- Body of a 4 kW fan-cooled motor. It holds stator and shields and sheds about 650 W (estimated). 30,000 a year.
- Millimetres from drive-end face (X) and shaft axis.
- Stator: steel, 160 diameter, X 24.5 to 172.5.
- Shields: X 0 and 184, spigots 168 diameter, 4.5 long; M5 screws ±87 across, ±47.5 high (drive end) and ±70.5, ±56.5 (fan end).
- Base: 100 below; four 12 mm holes, X 25 and 165, ±80 across.
- Terminal lid: 115 x 112, centred X 65.5, 103.5 up; M4 screws at X 12.5, 51.5 across, and X 118.5, -51.5 across. Terminal board: M4, X 54 and 77, 93 up. Lead grommet: 6.5 x 44, X 17, 88 up.
- M20 and M25 glands, either side, X 41.5 and 77.5, 87 up; closed until needed.
- Drain plug: 6 mm, X 175.5, underneath.
- Earth: M4 screw in the terminal box, X 110, 93 up; M4 thread for a lug outside, either side, X 13, 80.5 up.
- Rating plate: 75 x 44, on the -Y side, 92.5 out, centred X 102.5 at shaft height; four 2 mm pins, ±34.5 along, ±19 high.
- Whole motor: 28.2 kg, lifted by the frame.
- Belt pull 1,200 N, thrust 900 N, torque 26.4 Nm. Wet, dusty, 40 °C, IP55.

One die casting in A380 gives fins, feet, terminal box and flanges together, and 30,000 a year pays for a die with four slides. The fins lie along each slide's pull, 2 mm thick at the tip, at a 9.5 mm pitch, with 1.5° of draft. The lowest tips stay 7.5 mm above the base.

The stator seat is bored to 159.8 mm, which leaves a 4.1 mm wall. At 200 °C it opens by 160 x 22e-6 x 180 = 0.63 mm, so the 160 mm core drops in against a shoulder. Cold, the wall carries about 0.2 / 160 x 71,000 = 89 MPa.

A sideways belt pull plus the torque tips the frame with 1,200 x 0.1 + 26.4 = 146 Nm. Over 160 mm that is about 915 N on one side's foot bolts. The feet are 12 mm thick at the holes, and cored to 5.5 mm beside them.

Each gland opening is cast shut with a 0.5 mm web, which the electrician knocks out.

The model, in build123d:

```python
"""Frame."""

from math import radians, tan
from build123d import *

BOTH = (-1, 1)
QUARTERS = [(i, j) for i in BOTH for j in BOTH]
DRAFT, STOCK = 1.5, 0.5  # die castings: degrees, and metal left on machined faces
CHAMFER = 0.5  # on the mouths of the shields' seats
CLEAR = {4: 4.5, 5: 5.5}  # ISO 273 holes
TAP_L, LUG_TAP_L, BOSS_TAP_L, EARTH_TAP_L = 12, 12, 8.5, 6.5  # thread depths
HEIGHT, FOOT_A, FOOT_B, FOOT_C, FOOT_HOLE = 100, 160, 140, 63, 12
FOOT_L, FOOT_IN, FOOT_OUT, FOOT_T, LEG_T = 176, 56, 97, 12, 5
HAUNCH_L, HAUNCH_H, HAUNCH_ANGLE = 93, 22, 32
POCKET_X, POCKET_Y = 65.5, 77
FRAME_X, FRAME_L, BARREL_R, RIM_R, WALL = 38, 184, 84, 87.5, 4
SPIGOT_D = 168
RECESS_L = 5
MIDDLE = FOOT_C + FOOT_B / 2 - FRAME_X
FINS, FIN_PITCH, FIN_TIP, FIN_T, OUTER_FIN_Z, TOP_FIN_Z = 9, 9.5, 92.5, 2, 51.5, 93
FIN_ROWS = [(k - FINS // 2) * FIN_PITCH for k in range(FINS)]
FLANGE_L = 16
FLANGE_H = 108
NICK_X = 9
LUG_L = 17.5
LUG_Y = 77
BOX_X, BOX_L, BOX_W, BOX_R, BOX_TOP, BOSS_TOP, POST, POST_R = 65.5, 115, 112, 5, 103.5, 93, 9.5, 5
KNOCKOUTS, KNOCKOUT_Z = ((41.5, 20.5), (77.5, 25.5)), 87  # EN 62444 glands M20 and M25: a seal of 33 outside, a nut of 32 x 6 inside
KNOCKOUT_WEB = 0.5
WEB_END, LIFT_X, LIFT_Z, LIFT_D = 160, 140, 84, 18
EARTH_X, EARTH_Z = 13, 80.5
WINDOW_X, WINDOW_Z, WINDOW_L, WINDOW_W, WINDOW_H = 17, 88, 6.5, 44, 8.3
PLATE_X = 102.5
RIVET_D = 2
RIVET_L = 5
FOOT_HOLES = [(MIDDLE + i * FOOT_B / 2, j * FOOT_A / 2) for i, j in QUARTERS]
FRONT_BOLTS = [(i * 87, j * 47.5) for i, j in QUARTERS]
REAR_BOLTS = [(i * 70.5, j * 56.5) for i, j in QUARTERS]
POSTS = [(i * (BOX_L / 2 - POST + POST_R), j * (BOX_W / 2 - POST + POST_R)) for i, j in QUARTERS]
LID_BOLTS = POSTS[1:3]
RIVETS = [(i * 34.5, j * 2 * FIN_PITCH) for i, j in QUARTERS]
CORE_D = 160
CORE_BORE = 98
CORE_FROM = 24.5
CORE_L = 148
SHRINK_FIT = 0.2
CORE_X = FRAME_X + CORE_FROM + CORE_L / 2
DRAIN_D = 6
REAR_DRAIN = 175.5
DRAIN_Z = 87.6
SUMP_Z = 83.4
STUD_PITCH = 23
BOARD_BOLTS, EARTH_BOSS = [BOX_X + i * STUD_PITCH / 2 for i in BOTH], 110


def outline(points, plane=Plane.XY, rounds=()):
    """A polygon; rounds: (index of a corner, radius)."""
    with BuildSketch(plane) as s:
        Polygon(*points, align=None)
        for k, radius in rounds:
            fillet(s.vertices().sort_by_distance((*points[k], 0))[0], radius)
    return s.sketch


def discs(plane, d, places=((0, 0),)):
    with BuildSketch(plane) as s:
        with Locations(*places):
            Circle(d / 2)
    return s.sketch


def pads(plane, w, h, places=((0, 0),), r=0):
    with BuildSketch(plane) as s:
        with Locations(*places):
            RectangleRounded(w, h, r) if r else Rectangle(w, h)
    return s.sketch


def stepped(start, *steps):
    """The half section of a shaft or bore: each step is (diameter, x at its end)."""
    points = [(start, 0)]
    for d, x in steps:
        points += [(points[-1][0], d / 2), (x, d / 2)]
    return outline(points + [(steps[-1][1], 0)])


across, side, level = Plane.YZ.offset, Plane.XZ.offset, Plane.XY.offset


def lead_in(d, x, way):
    """The chamfer at the mouth of a seat that runs that way from x."""
    return extrude(discs(across(x), d + 2 * CHAMFER), way * 2 * CHAMFER, taper=45, mode=Mode.PRIVATE)


def box_opening(plane, inset=0):
    """The terminal box's mouth, with a screw post in each corner."""
    with BuildSketch(plane) as s:
        Rectangle(BOX_L - 2 * (WALL + inset), BOX_W - 2 * (WALL + inset))
        with GridLocations(BOX_L, BOX_W, 2, 2):
            RectangleRounded(2 * (POST + inset), 2 * (POST + inset), POST_R + inset, mode=Mode.SUBTRACT)
    return s.sketch


def cast_bore():
    """Two drafted cores meet at the shoulder that stops the stator."""
    mouth, end = SPIGOT_D / 2 - STOCK, FRAME_L + STOCK
    return outline([(-STOCK, 0), (-STOCK, mouth), (CORE_FROM - 2.5, mouth - 0.4), (CORE_FROM - 1.5, 78.5), (CORE_FROM, 78.3),
                    (CORE_FROM + CORE_L - 1, 79.6), (end - 9, mouth - 0.3), (end, mouth), (end, 0)])


def frame_casting():
    end, sole, top, wall_y = FRAME_L + STOCK, -HEIGHT - STOCK, BOX_TOP, BOX_W / 2
    lean = tan(radians(1))
    barrel = outline([(-STOCK, 0), (-STOCK, RIM_R), (22, RIM_R), (30, BARREL_R), (end - 13, BARREL_R), (end - 9, RIM_R), (end, RIM_R), (end, 0)])
    with BuildPart() as box:
        extrude(pads(level(top), BOX_L, BOX_W, [(BOX_X, 0)], BOX_R), -46, taper=-1)
        extrude(box_opening(Plane((BOX_X, 0, top))), -46, taper=1, mode=Mode.SUBTRACT)
    with BuildPart() as foot:
        extrude(pads(side(FOOT_OUT), FOOT_L, 2 * FOOT_T, [(MIDDLE, -HEIGHT)]), FOOT_IN - FOOT_OUT, taper=-1)
        fillet(foot.faces().sort_by(Axis.Y)[0].edges().filter_by(Axis.Z), 6)
        leg = extrude(pads(side(FOOT_OUT), FOOT_L, 46, [(MIDDLE, sole + 23)]), FOOT_IN - FOOT_OUT, taper=-1, mode=Mode.PRIVATE)
        split(leg, side(FOOT_IN + LEG_T), Keep.BOTTOM, mode=Mode.ADD)
        fillet(foot.edges().filter_by(Axis.X).sort_by_distance((MIDDLE, -FOOT_IN - LEG_T, FOOT_T - HEIGHT))[0], 4)
        haunch = extrude(pads(side(FOOT_OUT), HAUNCH_L, 48, [(MIDDLE, sole + 24)]), FOOT_IN - FOOT_OUT, taper=-DRAFT, mode=Mode.PRIVATE)
        slope = Plane((0, -FOOT_OUT, HAUNCH_H - HEIGHT)).rotated((HAUNCH_ANGLE, 0, 0))
        split(haunch, slope, Keep.BOTTOM, mode=Mode.ADD)
        rooms = [(MIDDLE + i * (HAUNCH_L - WALL) / 4, -POCKET_Y) for i in BOTH]  # cored from below
        split(extrude(pads(level(sole), 42.5, 34, rooms, 2), 45, taper=DRAFT, mode=Mode.PRIVATE), slope.offset(-WALL), Keep.BOTTOM, mode=Mode.SUBTRACT)
        extrude(pads(level(sole), 37, 32, [(MIDDLE + i * POCKET_X, -POCKET_Y) for i in BOTH], 3), FOOT_T - 5, taper=3, mode=Mode.SUBTRACT)
        extrude(discs(level(sole), FOOT_HOLE + 10, FOOT_HOLES[::2]), FOOT_T - 4, taper=-3)
        extrude(discs(level(sole), FOOT_HOLE - 1.5, FOOT_HOLES[::2]), FOOT_T - 2, taper=3, mode=Mode.SUBTRACT)
        split(bisect_by=level(sole))
        split(bisect_by=Plane((0, -FOOT_IN - 1, sole), z_dir=(0, -1, 1.2 * lean)))
    with BuildPart() as flank:
        add(foot.part)
        fin_l, fin_x = FRAME_L - FLANGE_L, (FRAME_L + FLANGE_L) / 2 - 1
        extrude(pads(side(FIN_TIP), fin_l, FIN_T, [(fin_x, z) for z in FIN_ROWS]), -24, taper=-DRAFT)
        extrude(pads(side(LUG_Y), fin_l, FIN_T, [(fin_x, j * OUTER_FIN_Z) for j in BOTH]), -20, taper=-DRAFT)
        extrude(pads(side(FIN_TIP), 2 * FLANGE_L, FLANGE_H), -30, taper=-1)
        extrude(pads(side(FIN_TIP), 1.5, 10, [(NICK_X, j * (FLANGE_H / 2 - 3)) for j in BOTH]), -2, taper=3, mode=Mode.SUBTRACT)
        extrude(pads(side(LUG_Y), 2 * LUG_L, 10, [(FRAME_L, z) for y, z in REAR_BOLTS[:2]], 3), -26, taper=-DRAFT)
        extrude(discs(side(FIN_TIP), 5, [(PLATE_X + x, z) for x, z in RIVETS]), -15, taper=-DRAFT)
        # Lifting web, and the two cheeks that steady an outer earth lug
        web_l = WEB_END - BOX_X - BOX_L / 2 + BOX_R + 1
        web = extrude(pads(level(top), web_l, WALL, [(WEB_END - web_l / 2, WALL / 2 - wall_y)]), -46, taper=-1, mode=Mode.PRIVATE)
        split(web, Plane((WEB_END, 0, 97)).rotated((0, 6, 0)), Keep.BOTTOM, mode=Mode.ADD)
        extrude(pads(side(wall_y - 2), 9, 3, [(EARTH_X, EARTH_Z + 6.5)]), 8, taper=DRAFT)
        extrude(pads(side(wall_y - 2), 9, 14, [(EARTH_X, EARTH_Z - 11.5)]), 8, taper=DRAFT)
    with BuildPart() as p:
        revolve(barrel, Axis.X)
        add([box.part, flank.part])
        mirror(flank.part, Plane.XZ)
        extrude(pads(level(-FIN_TIP), CORE_L - 10, FIN_T, [(CORE_X - FRAME_X, y) for y in FIN_ROWS]), 24, taper=-DRAFT)
        extrude(pads(level(TOP_FIN_Z), 32, FIN_T, [(BOX_X + BOX_L / 2 + 15, y) for y in FIN_ROWS[2:-2]]), -20, taper=-DRAFT)  # clear of a hook
        extrude(pads(level(WINDOW_Z), WINDOW_L + 5, WINDOW_W + 4, [(WINDOW_X, 0)]), -6, taper=-3)  # the grommet's seat
        extrude(pads(level(-DRAIN_Z), 16, 16, [(REAR_DRAIN - 1, 0)], 4), 6, taper=-3)
        extrude(discs(level(BOSS_TOP), 8, [(x, 0) for x in (*BOARD_BOLTS, EARTH_BOSS)]), -12, taper=-3)
        split(bisect_by=across(-STOCK))
        split(bisect_by=across(end), keep=Keep.BOTTOM)
        revolve(cast_bore(), Axis.X, mode=Mode.SUBTRACT)
        # The leads' window and the rear drain's sump
        extrude(pads(level(WINDOW_Z), WINDOW_L, WINDOW_W, [(WINDOW_X, 0)], 2), -WINDOW_H - 2, taper=3, mode=Mode.SUBTRACT)
        extrude(pads(across(REAR_DRAIN - 4.5), 8, 8, [(0, 4 - SUMP_Z)]), end - REAR_DRAIN + 5, taper=-1, mode=Mode.SUBTRACT)
        # Hollows in the flanges and cored leads for the drills
        hollow = [(90, 5), (90, 41.5), (81, 41.5), (81, 50), (71.5, 50), (81, 32), (85, 18), (86.5, 5)]
        for i, j in QUARTERS:
            extrude(outline([(i * y, j * z) for y, z in hollow], across(-STOCK)), FLANGE_L - WALL, taper=2.5, mode=Mode.SUBTRACT)
        extrude(discs(across(-STOCK), 5, FRONT_BOLTS), FLANGE_L - 3, taper=2, mode=Mode.SUBTRACT)
        extrude(discs(across(end), 4, REAR_BOLTS), -LUG_TAP_L - 2, taper=1, mode=Mode.SUBTRACT)
        extrude(discs(level(top), 3.2, [(BOX_X + x, y) for x, y in POSTS]), -10, taper=1.5, mode=Mode.SUBTRACT)
        for j in BOTH:
            extrude(discs(side(j * (wall_y + 1)), 3.1, [(EARTH_X, EARTH_Z)]), -j * EARTH_TAP_L, taper=2, mode=Mode.SUBTRACT)
            extrude(discs(side(j * (wall_y + 1)), LIFT_D, [(LIFT_X, LIFT_Z)]), -j * 7, taper=3, mode=Mode.SUBTRACT)
            for x, d in KNOCKOUTS:
                inside = Pos(x, j * (wall_y - WALL - lean * (top - KNOCKOUT_Z)), KNOCKOUT_Z) * Rot(-j, 0, 0)
                groove = [(d / 2 + u, j * (KNOCKOUT_WEB + v)) for u, v in ((0.4, 5), (0, 0), (-0.6, 0), (-2.2, 5))]
                add(inside * revolve(outline(groove), Axis.Y, mode=Mode.PRIVATE), mode=Mode.SUBTRACT)
    return p.part


with BuildPart() as p:
    add(frame_casting())
    revolve(stepped(-1, (240, 0), (SPIGOT_D, RECESS_L), (CORE_BORE, CORE_FROM), (CORE_D - SHRINK_FIT, FRAME_L - RECESS_L),
                    (SPIGOT_D, FRAME_L), (240, FRAME_L + 1)), Axis.X, mode=Mode.SUBTRACT)
    add([lead_in(SPIGOT_D, 0, 1), lead_in(SPIGOT_D, FRAME_L, -1)], mode=Mode.SUBTRACT)
    split(bisect_by=level(-HEIGHT))
    extrude(discs(level(-DRAIN_Z), DRAIN_D, [(REAR_DRAIN, 0)]), WALL + 1, mode=Mode.SUBTRACT)
    extrude(discs(level(-HEIGHT), FOOT_HOLE, FOOT_HOLES), FOOT_T + 1, mode=Mode.SUBTRACT)
    extrude(discs(across(0), CLEAR[5], FRONT_BOLTS), FLANGE_L + 1, mode=Mode.SUBTRACT)
    extrude(discs(across(FRAME_L), 5, REAR_BOLTS), -LUG_TAP_L, mode=Mode.SUBTRACT)
    extrude(discs(level(BOX_TOP), 4, [(BOX_X + x, y) for x, y in LID_BOLTS]), -TAP_L, mode=Mode.SUBTRACT)
    extrude(discs(level(BOSS_TOP), 4, [(x, 0) for x in (*BOARD_BOLTS, EARTH_BOSS)]), -BOSS_TAP_L, mode=Mode.SUBTRACT)
    extrude(discs(side(FIN_TIP), RIVET_D, [(PLATE_X + x, z) for x, z in RIVETS]), -RIVET_L - 1, mode=Mode.SUBTRACT)
    for j in BOTH:
        extrude(discs(side(j * (BOX_W / 2 + 1)), 4, [(EARTH_X, EARTH_Z)]), -j * EARTH_TAP_L, mode=Mode.SUBTRACT)

result = p.part
```
